A van door's handle turns a vertical steel rod, 14 mm thick, inside the door leaf, and must stay wherever it is let go, with about 1.2 N m of steady drag over years of use. From the rod's axis, the face of a fixed frame bar lies 29.5 mm to one side, with an M6 nut set 14 mm toward the inside of the van; a screw and a spring that presses with 190 N are chosen for it. The door's liner leaves 22 mm inward, the outer skin 18 mm outward, and bushes and levers leave 20 mm along the rod each way; 6,000 a year.

One screw has to do two jobs: hold the part to the frame bar and squeeze the rod. So it is a slit clamp whose one leg runs on to the bar. The sprung screw crosses both legs, 14 mm from the rod's axis, and draws the foot against the bar while it closes the clamp.

The clamp hinges in the web on the far side of the rod. With a slit that ends in the bore, this web would be 5 mm thick and 10 mm wide, and the whole 190 N would bend it only far enough to close the bore by 0.07 mm. That much play or wear would leave no drag, and the years of steady drag would be missed.

So the slit runs on beyond the bore, 8 mm wide, to 10 mm from the rod's axis, milled after the reaming with a 3 mm cutter, so that its end is flat with corners of 1.5 mm radius; the round end of an 8 mm cutter would leave the web too stiff. Under the round outside that leaves a web of 1.6 to 2 mm, about 11 mm from the axis. The 190 N so become 190 x 25 / 11 = 430 N on each side of the rod. With a friction of 0.18 to 0.2 that gives 1.1 to 1.2 N m. The spring can then follow the wear: 0.1 mm of it costs about a sixth of the force, most of it to bend the web. With no rod in the bore the same 190 N would bend the web for good, so the screw is tightened only once the rod is in.

Brass rubs on steel without seizing and needs no grease. The outline is laser-cut from 10 mm plate; the bore is then reamed to the rod's 14 mm, so each leg grips with its whole curve, the slit's far end is milled, and the screw's hole is drilled across. The tail stops 1 mm short of the liner.

The model, in FreeCAD:

```python
"""Rod brake, about the axis of the upright rod, which runs along y here; x points to the stile (the frame bar), z out of the van.
A sprung screw draws it onto the stile and round the rod, to hold the handle wherever it is let go with about 1.2 N m of drag."""

from math import asin, cos, degrees, radians, sin
import FreeCAD as App
import Part
from FreeCAD import Vector

LEAF = (612, 1212, 43)
LEAF_GAP = 40
STILE = (6, 292.5)  # thickness, and place from the leaf's middle
ROD_D = 14
ROD_OUT = 66  # from the doors' meeting line


def arc(x, z, r, start, end):
    """Start, middle and end of an arc about (x, z), with angles in degrees from x towards z."""
    angles = [radians(a) for a in (start, (start + end) / 2, end)]
    return [(x + r * cos(a), z + r * sin(a)) for a in angles]


def outline(steps, y):
    """A face at y through corners [(x, z)] and arcs of three points, joined by lines."""
    steps = [[Vector(x, y, z) for x, z in step] for step in steps]
    edges = []
    for k, step in enumerate(steps):
        edges.append(Part.LineSegment(steps[k - 1][-1], step[0]).toShape())
        if len(step) == 3:
            edges.append(Part.Arc(*step).toShape())
    return Part.Face(Part.Wire(edges))


LEAF_OFF = (LEAF[0] + LEAF_GAP) / 2
ROD_X = LEAF_OFF - ROD_OUT
BOSS_D = 24
CAM_T = 10
BRAKE_SCREW = 14  # inward from the rod
BRAKE_FOOT = STILE[1] - STILE[0] / 2 - ROD_X


def rod_clamp(bore):
    r, tail, slit, end = BOSS_D / 2, -BRAKE_SCREW - 7, 8, 10
    half = slit / 2
    gap = degrees(asin(slit / bore))  # half the angle that the slit takes out of the bore
    profile = outline([
        arc(BRAKE_FOOT - 1, tail + 1, 1, -90, 0),
        arc(BRAKE_FOOT - 1, tail + 13, 1, 0, 90),
        arc(r + 4, tail + 18, 4, -90, -180),
        arc(0, 0, r, 0, 180),
        arc(-r + 2, tail + 2, 2, 180, 270),
        [(-half, tail)],
        arc(0, 0, bore / 2, 270 - gap, 90 + gap),
        # beyond the bore: leaves a web that bends as the bore wears
        arc(-half + 1.5, end - 1.5, 1.5, 180, 90),
        arc(half - 1.5, end - 1.5, 1.5, 90, 0),
        arc(0, 0, bore / 2, 90 - gap, -90 + gap),
        [(half, tail)],
    ], -CAM_T / 2)
    return profile.extrude(Vector(0, CAM_T, 0))


screw_hole = Part.makeCylinder(6.2 / 2, BOSS_D + BRAKE_FOOT + 1, Vector(-BOSS_D, 0, -BRAKE_SCREW), Vector(1, 0, 0))
brake = rod_clamp(ROD_D).cut(screw_hole)

result = brake
Part.show(result)
```
